Two of these turn the pinion of a valve actuator, so we need 10,000 a year. Take the pinion's axis as zero, outward as plus, with the valve shut.

The bore is 83 mm. The pinion has 16 teeth of module 2, 20° pressure angle, a profile shift of +0.3 and a face 44 mm wide, centred on the bore's axis. With the valve shut, a gap between two of its teeth points straight at the rack. The piston moves 25.1 mm outward, and up to 1.35 mm beyond either end. It must drive the pinion throughout.

Its twin faces it, turned half round, and the two must never touch. The end cap is at 81.5.

Sealing is by a 77 x 3.5 mm O-ring. A plastic band, 6 mm wide and 1.5 mm thick, and a plastic pad, 24 x 20 mm and 3.5 mm thick at its middle, with two 3.8 mm pegs 2.5 mm long and 14 mm apart, must keep metal off the bore.

Air at up to 8 bar pushes with 4.33 kN, reversed at each stroke, for 365,000 cycles.

With 10,000 a year, head and rack are die cast as one piece in A380. Grooves and teeth are then cut.

The head starts at 37, which leaves 4 mm to the twin's rack, or 1.3 mm when both overrun. It ends at 54, short of the cap even at full stroke. Pockets from outside leave a 4 mm crown and six spokes.

The rack runs back to -33, so teeth still mesh at the open end. Their bending stress is 4,329 / (44 x 2 x 0.47) = 105 MPa. It reverses at each stroke, so the limit is the fatigue strength of 138, not the yield strength of 160. Behind them, a ribbed I-section keeps the walls thin enough to cast.

The load reverses where the rack meets the head, so the roots have R4 and R2.5 fillets. I estimate ±136 MPa there at 8 bar, against a fatigue strength of 138. That is thin and must be tested.

The O-ring groove's 77 mm root squeezes the ring by 14%. The band sits near the pinion side of the head, and the pad behind the teeth.

The model, in CadQuery:

```python
"""Piston."""

from math import pi, radians, tan
import cadquery as cq

SIDES = (1, -1)
BORE_D = 83
DIE_DRAFT = 2
MODULE, TEETH, SHIFT, PRESSURE_ANGLE, BACKLASH, RACK_W = 2, 16, 0.3, 20, 0.2, 44
PITCH_R, PITCH = MODULE * TEETH / 2, pi * MODULE
RACK_LINE = PITCH_R + MODULE * SHIFT
PISTON_D, HEAD_AT, HEAD_L, CROWN_T, PISTON_RIM_D = BORE_D - 0.6, 37, 17, 4, 68
RACK_END, RACK_GAPS, RACK_DRAFT = -33, range(-6, 3), 0.6
RACK_PLATE, RACK_WEB_T, RACK_FLANGE, RACK_RIB_Y, RACK_RIB_TOP = 22.5, 5.5, 33.5, 15, 30
RACK_CORNER, PLATE_ROOT_R, FLANGE_ROOT_R = 1.5, 4, 2.5  # wide roots, as the rack's load on the head reverses at every stroke
PISTON_GROOVE = (HEAD_AT + 10, 4.7, BORE_D - 6)  # start, width, root
BAND_GROOVE = (HEAD_AT + 2, 6.2, BORE_D - 3.2)
GUIDE_AT, GUIDE_L, GUIDE_W, GUIDE_SEAT, PEG_D, PEG_L, PEG_PITCH = -19, 24, 20, 37.9, 4, 2.5, 14


def groove(start, width, root):
    return cq.Workplane(origin=(0, 0, start)).circle(root / 2 + 6).circle(root / 2).extrude(width)


def drill(d, depth, at, angle=140):
    """The room that a drill leaves as it goes in along -x from a point."""
    tip = depth + d / 2 / tan(radians(angle / 2))
    return (
        cq.Workplane("XY", origin=at)
        .polyline([(0, 0), (-tip, 0), (-depth, d / 2), (0, d / 2)])
        .close()
        .revolve(360, (0, 0, 0), (1, 0, 0))
    )


def drafted(sketch, at, length, draft):
    """The sketch's faces drawn down from a point, narrowing by the draft angle."""
    inset = length * tan(radians(draft))
    solids = []
    for face in sketch:
        top = face.outerWire().moved(cq.Location(cq.Vector(*at)))
        bottom = top.offset2D(-inset, "intersection")[0].moved(cq.Location(cq.Vector(0, 0, -length)))
        solids.append(cq.Solid.makeLoft([top, bottom]))
    return cq.Workplane(obj=cq.Compound.makeCompound(solids))


def piston_casting():
    """Head and ribbed I-section rack as cast; the rack lies on the +x side."""
    tip, rim, rack_l = RACK_LINE - MODULE - 0.2, PISTON_D / 2, HEAD_AT - RACK_END
    piston = cq.Workplane(origin=(0, 0, HEAD_AT)).circle(rim + FLANGE_ROOT_R).extrude(HEAD_L)
    for start, end, width, root in (
        (tip, RACK_PLATE, RACK_W, PLATE_ROOT_R),
        (RACK_FLANGE, GUIDE_SEAT + 1.2, GUIDE_W + 1, FLANGE_ROOT_R),
    ):
        outline = cq.Sketch().rect(end - start, width).vertices().fillet(RACK_CORNER)
        piston = (
            piston.union(drafted(outline, ((start + end) / 2, 0, HEAD_AT), rack_l, RACK_DRAFT))
            .edges(cq.selectors.BoxSelector((start - 1, -width, HEAD_AT - 0.1), (end + 1, width, HEAD_AT + 0.1)))
            .fillet(root)
        )

    web = cq.Sketch().rect(GUIDE_SEAT - RACK_LINE, RACK_WEB_T)
    piston = piston.union(drafted(web, ((RACK_LINE + GUIDE_SEAT) / 2, 0, HEAD_AT), rack_l, RACK_DRAFT))
    rib = cq.Sketch().rect(RACK_RIB_TOP - RACK_LINE, RACK_WEB_T).vertices().fillet(RACK_CORNER)
    for s in SIDES:
        at = ((RACK_LINE + RACK_RIB_TOP) / 2, s * RACK_RIB_Y, HEAD_AT)
        piston = piston.union(drafted(rib, at, rack_l, RACK_DRAFT))
    # the long corners of web and ribs with plate and flange; the fillets run on along the head
    plate_corners = cq.selectors.BoxSelector((RACK_PLATE - 1.5, -18, -5), (RACK_PLATE + 0.5, 18, 5))
    flange_corners = cq.selectors.BoxSelector((RACK_FLANGE - 0.5, -3, -5), (RACK_FLANGE + 1.5, 3, 5))
    piston = piston.edges(plate_corners + flange_corners).fillet(RACK_CORNER)

    piston = piston.intersect(cq.Workplane(origin=(0, 0, RACK_END)).circle(rim).extrude(rack_l + HEAD_L))

    top, floor = HEAD_AT + HEAD_L, HEAD_AT + CROWN_T
    pockets = cq.Sketch().circle(PISTON_RIM_D / 2).circle(10, mode="s")
    for angle in (0, 60, 120):
        pockets = pockets.rect(PISTON_D, 3, angle=angle, mode="s")
    pockets = pockets.vertices().fillet(3)
    room = drafted(pockets, (0, 0, top), top - floor, DIE_DRAFT + 1)
    floor_r = 7 - (top - floor) * tan(radians(DIE_DRAFT + 1))
    middle = (
        cq.Workplane("XZ")
        .polyline([(0, floor), (floor_r, floor), (7, top), (0, top)])
        .close()
        .revolve(360, (0, 0, 0), (0, 1, 0))
    )
    return (
        piston.cut(room.rotate((0, 0, 0), (0, 0, 1), 30))
        .cut(middle)
        .edges(cq.selectors.BoxSelector((-rim, -rim, floor - 0.1), (rim, rim, floor + 0.1)))
        .fillet(1.2)
    )


lean, gap = tan(radians(PRESSURE_ANGLE)), PITCH / 4 + BACKLASH / 2
piston = piston_casting().faces(">Z").edges(cq.selectors.RadiusNthSelector(-1)).chamfer(0.5)
piston = piston.cut(groove(*PISTON_GROOVE)).cut(groove(*BAND_GROOVE))

root, mouth = gap - 1.25 * MODULE * lean, gap + 1.5 * MODULE * lean
tooth_gap = (
    cq.Workplane("XZ")
    .polyline([(1.25 * MODULE, root), (-1.5 * MODULE, mouth), (-1.5 * MODULE, -mouth), (1.25 * MODULE, -root)])
    .close()
    .extrude(RACK_W, both=True)
)
for k in RACK_GAPS:
    piston = piston.cut(tooth_gap.translate((RACK_LINE, 0, (k + 0.5) * PITCH)))

piston = piston.cut(
    cq.Workplane(origin=(GUIDE_SEAT, 0, GUIDE_AT)).box(3, RACK_W, GUIDE_L + 6, centered=(False, True, True))
)
for s in SIDES:
    piston = piston.cut(drill(PEG_D, PEG_L + 0.3, (GUIDE_SEAT, 0, GUIDE_AT + s * PEG_PITCH / 2)))

result = piston
```
